- Core of an easel's sliding tray: it carries the lock's nut and takes the blow when the tray drops.
- Datum: middle of the top back edge of the tray's plate, which is 12 mm thick and reaches 160 mm down. The block sits in front of the plate and, below it, comes back to the plate's rear plane.
- The ledge's underside is 15 mm down and needs a prop.
- Two guides behind, 235 mm long, reach 46.5 mm to each side. They have pilots for 4 × 60 mm countersunk screws from the front, at ±38.5 mm, 35, 85 and 205 mm down.
- The nut has a 14 mm outer thread, is 20 mm long and has a flange 16 × 1.5 mm at its back. It sits 60 mm down and is thrust forward with 1,250 N.
- A stop 40 mm wide, topped by a 30 mm round buffer with about 400 mm² of flat top, centred 16 mm in front of the plate's rear plane, meets block and plate 99 mm down with an estimated 5.5 kN.
- 300 a year.

The blow decides the grain direction. With the grain upright, the buffer meets end grain, and partly the plate's edge, at 5,500 / 400 mm² = 14 MPa, which ash takes along the grain.

The block is 93 mm wide to cover both guides, 40 mm deep, and runs from the ledge's underside to the guides' lower ends. A 12 mm rebate fits it over the plate. In front of the plate 28 mm remain, enough for the 20 mm nut. The nut's thread loads the wood with 1,250 / (π × 14 × 18.5) = 1.5 MPa, and the thrust pulls its flange onto the seat.

A notch 46 mm wide, open at the bottom, passes the stop with 3 mm a side and leaves the buffer room to bulge. Above it 84 mm of solid wood carry the nut.

It is routed from a sawn blank. Six clearance holes are countersunk in front; 40 mm of wood leaves each screw about 21 mm in the guide.

The model, in FreeCAD:

```python
"""Tray block."""

import FreeCAD as App
import Part
from FreeCAD import Vector

TRAY_SCREW = (4, 60)
SUNK = 0.8  # heads lie under the face
RAIL_H, RAIL_Z = 60, (235, 1275)
MAST_W = 58
STEM_W = 36
MAST_Z = RAIL_Z[0] - RAIL_H / 2
STOP_H = RAIL_H
BUFFER_H = 34
GUIDE_W = 28
TRAY_GUIDE_L = 235
SIDE_PLAY = 0.5  # at each side of the mast's stem, which runs between the guides; they are placed by their screw holes
SWELL_ROOM = 1  # more at each edge of the mast's flange, which swells most
TRAY_GUIDE_SCREWS = (-35, -85, -205)  # from the guide's top
HOOK_W = (MAST_W - STEM_W) / 2
GUIDE_X = STEM_W / 2 + SIDE_PLAY
GUIDE_REBATE = HOOK_W + SWELL_ROOM
GUIDE_PILOT_X = (GUIDE_REBATE + GUIDE_W) / 2
TRAY_Z = 708
TRAY_DROP = 310  # travel down to the buffer
PLATE_H = 160
PLATE_T = 12
LEDGE_T = 15
BLOCK_T, LOCK_Z = 40, -60
NOTCH_W, NOTCH_R = 46, 10  # passes the stop block, and leaves the buffer room to bulge
BLOCK_W = 2 * (GUIDE_X + GUIDE_W)
NOTCH_TOP = MAST_Z + STOP_H + BUFFER_H + TRAY_DROP - TRAY_Z
TRAY_SCREWS = [(z, side * (GUIDE_X + GUIDE_PILOT_X)) for side in (-1, 1) for z in TRAY_GUIDE_SCREWS]
T_NUT_HOLE_D = 11
T_FLANGE_T = 1.5
T_SEAT_D = 19


def clearance_d(screw):
    return screw[0] + 0.5


block = Part.makeBox(
    BLOCK_W, BLOCK_T, TRAY_GUIDE_L - LEDGE_T, Vector(-BLOCK_W / 2, 0, -TRAY_GUIDE_L)
)

# rebate, cut to the measured plywood
rebate = Part.makeBox(BLOCK_W, PLATE_T, PLATE_H, Vector(-BLOCK_W / 2, 0, -PLATE_H))

# the notch's end grain lands on the buffer
notch = Part.makeBox(
    NOTCH_W, BLOCK_T, TRAY_GUIDE_L, Vector(-NOTCH_W / 2, 0, NOTCH_TOP - TRAY_GUIDE_L)
)
notch = notch.makeFillet(NOTCH_R, [e for e in notch.Edges if e.BoundBox.YLength > BLOCK_T / 2])

result = block.cut(rebate).cut(notch)

inward = Vector(0, 1, 0)
lock = Vector(0, PLATE_T, LOCK_Z)
result = result.cut(Part.makeCylinder(T_NUT_HOLE_D / 2, BLOCK_T, lock, inward))
result = result.cut(Part.makeCylinder(T_SEAT_D / 2, T_FLANGE_T, lock, inward))

head_r = TRAY_SCREW[0] + SUNK
for z, x in TRAY_SCREWS:
    head = Vector(x, BLOCK_T, z)
    result = result.cut(Part.makeCylinder(clearance_d(TRAY_SCREW) / 2, BLOCK_T, head, -inward))
    result = result.cut(Part.makeCone(head_r, 0, head_r, head, -inward))

result = result.removeSplitter()
Part.show(result)
```
